Forty times a year we need a removable cover for the power compartment at the bottom of a robot's load bay. A mechanic takes it out by hand through the bay's mouth, 412 x 356 mm and about 295 mm higher up.

Measure from the middle, length first. The opening to cover is 366 x 328 mm, with a sponge gasket round it. M4 threads are at ±194, ±55 and ±194, ±160, and on four pillars at ±65, ±170.

A tub stands on the cover. Its foot is 378 x 322 mm, and its walls lean outward by 3°. With its 15 kg load and its own 1.3 kg it presses with 160 N. The highest power leads lie 4 mm under the cover. Spilt or washing water may lie on top.

The cover has to seal the opening and still pass the bay's mouth. A plate of 402 x 352 mm laps the opening by 18 mm at the ends and 12 mm at the sides. With its tabs it is 408 mm long, so it passes with 2 mm on every side.

Hands need something to pull. A 70 mm wide tab is bent up at each end, with a 50 x 18 mm slot for the fingers. Left as the laser cuts them, the slots would have sharp edges just where a hand pulls. So all edges of the slots, the tabs and the plate are rounded by 0.3 mm on both faces before bending. The tabs stand in the wedge beside the tub's leaning wall, about 12 mm clear of it.

The sheet is 1.5 mm 5052, laser cut with two bends, and doesn't rust. As a plate held at its edges, it sags about 3.5 mm under 160 N. That just clears the leads at rest. On hard bumps it may touch them, so this needs a test. Twelve holes take the screws. Plain screw heads would let standing water creep through these holes into the power compartment, so an M4 sealing washer with a rubber face lies under each of the twelve. The washers are at most 9 mm across, which keeps them off the tub's foot.

CAD program (build123d, mm):

```python
"""Deck hatch. Carries the tub, and is lifted off the battery and the fuses by its two slotted tabs.
Its length runs along x; the middle of the plate's underside lies at x = 1, y = 0, z = 245.7"""

from build123d import *

FLOOR_Z = 150
SHEET, TRAY_SHEET = 1.2, 2.5
CLEAR = {2: 2.4, 2.5: 2.9, 3: 3.4, 4: 4.5, 5: 5.5, 6: 6.6, 8: 9}
DECK_RISE = 90
FLOOR_TOP = FLOOR_Z + TRAY_SHEET
DECK_TOP = FLOOR_TOP + DECK_RISE + SHEET
BAY_X = (-205, 207)
BAY_HALF_W = 178
HATCH_SHEET = 1.5
HATCH_LAP = (18, 12)
HATCH_GASKET = (3, 2)
HATCH_TAB = (70, 34)
EDGE_BREAK = 0.3  # round all laser-cut edges on both faces, before bending; not modelled


def rounded_polygon(corners):
    """A flat face from (u, v) or (u, v, corner radius)."""
    face = Face(Wire.make_polygon([c[:2] for c in corners]))
    for u, v, r in (c for c in corners if len(c) > 2):
        face = face.fillet_2d(r, [face.vertices().sort_by_distance((u, v, 0))[0]])
    return face if face.normal_at().Z > 0 else -face


def prism(face, plane, length):
    return Solid.extrude(plane * face, plane.z_dir * length)


def oblong(u, v, w, h, r):
    return rounded_polygon([(u + a * w / 2, v + b * h / 2, r) for a, b in ((-1, -1), (1, -1), (1, 1), (-1, 1))])


def holes(d, places, reach=10):
    """Through holes in the piece being built, reach to each side of the places."""
    with Locations(*places):
        Hole(d / 2, reach)


def flange(a, b, up, t, length, angle=90, r=None, outline=None):
    """A bend and its leg. a to b is where the bend starts on the outside of the sheet, up the side that it folds to; the leg leaves to the right of a to b, seen from up."""
    a, b, up, r = Vector(a), Vector(b), Vector(up), r or t
    along = (b - a).normalized()
    axis = Axis(a + up * (t + r), along * -1)
    bend = Solid.revolve(Face(Wire.make_polygon([a, b, b + up * t, a + up * t])), angle, axis)
    span = (b - a).length
    leg = outline or rounded_polygon([(0, 0), (span, 0), (span, length, 3), (0, length, 3)])
    return bend.fuse(prism(leg, Plane(a + up * t, along, up * -1), t).rotate(axis, angle))


Z = Vector(0, 0, 1)
SIDES = (-1, 1)  # right, left


def grid(at, u_pitch, v_pitch):
    return [at * Pos(a * u_pitch / 2, b * v_pitch / 2) for a in (-1, 1) for b in (-1, 1)]


BAY, BAY_MID, HATCH_Z = (BAY_X[1] - BAY_X[0], 2 * BAY_HALF_W), sum(BAY_X) / 2, DECK_TOP + HATCH_GASKET[1]
HATCH, HATCH_TOP = (BAY[0] - 10, BAY[1] - 4), HATCH_Z + HATCH_SHEET
HATCH_END_SCREWS = [p for span in (110, 320) for p in grid(Pos(BAY_MID, 0, HATCH_TOP), HATCH[0] - 14, span)]
HATCH_SIDE_SCREWS = grid(Pos(BAY_MID, 0, HATCH_TOP), 130, HATCH[1] - HATCH_LAP[1])  # into the four pillars, which help to carry the tub
HATCH_SCREWS = HATCH_END_SCREWS + HATCH_SIDE_SCREWS

width, height = HATCH_TAB
tab = rounded_polygon([(0, 0), (width, 0), (width, height, 8), (0, height, 8)]).cut(oblong(width / 2, height - 15, width - 20, 18, 6)).face()
with BuildPart() as hatch:
    with BuildSketch(Plane.XY.offset(HATCH_Z)):
        add(oblong(BAY_MID, 0, *HATCH, 5))
    extrude(amount=HATCH_SHEET)
    for s in SIDES:
        x = BAY_MID + s * HATCH[0] / 2
        add(flange((x, -s * width / 2, HATCH_Z), (x, s * width / 2, HATCH_Z), Z, HATCH_SHEET, 0, outline=tab))
    holes(CLEAR[4], HATCH_SCREWS, 3)  # a sealing washer under each head keeps water out of them

result = hatch.part
```
